- Job: ties a handle to the steel lever of a garden shear, from inside the handle.
- Datum: the lever's shoulder, where the handle assembly begins; distances run along the handle.
- Front neighbour: the lever's C45 root ends at 84 mm in a face of about 9 × 8 mm. The joint is permanent, and the lever is hardened afterwards with this part attached.
- Around it: a mortise 13.8 × 8.8 mm up to 92 mm, a 9 mm bore up to 106 mm, then a 13 mm bore to the butt at 255 mm.
- At the butt: a 2 mm cap with an 8.4 mm hole, and an M8 × 1.25 lock nut 6.8 mm high, which must be able to follow the handle as it shrinks.
- Load: 500 N straight pull. The root takes the side load.
- 40,000 a year.

This is a plain tie rod, so 8 mm bright bar in mild steel S235 is enough: 500 N on the M8 thread's 36.6 mm² is 14 MPa. The low carbon content matters more than strength. It welds to the C45 root, provided that the root is preheated, for cold C45 is apt to crack beside the bead; and the thread stays soft when the lever goes through the furnace.

The front end has a 2 mm bevel, which the weld bead fills. That ring of weld is about 38 mm², so it sees some 13 MPa.

The rod is 181.3 mm long. From the root's end at 84 mm it reaches 1.5 mm past the nut. The thread is 18 mm long and starts about 8 mm inside the butt, so the nut can follow the shrinking handle. A 1 mm chamfer starts the nut.

Sawing, bevelling and threading are all it needs before welding; it is then phosphated and oiled with the lever.

The model, in CadQuery:

```python
"""Tang. The tie rod through the handle; its bevelled end is welded to the forged root.
That end is z = 0 here, 84 mm from the lever's shoulder; z runs toward the butt."""

import cadquery as cq

ROOT_L = 72
ROOT_TAPER = 12
TANG_D = 8
TANG_PITCH = 1.25
TANG_PROUD = 1.5
WELD_BEVEL = 2
BUTT_AT = 255
CAP_T = 2
NUT_M8 = (8, 13, 6.8)
TANG_FROM = ROOT_L + ROOT_TAPER
TANG_L = BUTT_AT + CAP_T + NUT_M8[2] + TANG_PROUD - TANG_FROM

result = (
    cq.Workplane("XY")
    .circle(TANG_D / 2)
    .extrude(TANG_L)
    .faces("<Z")
    .edges()
    .chamfer(WELD_BEVEL)
    .faces(">Z")
    .edges()
    .chamfer(0.8 * TANG_PITCH)
)
```
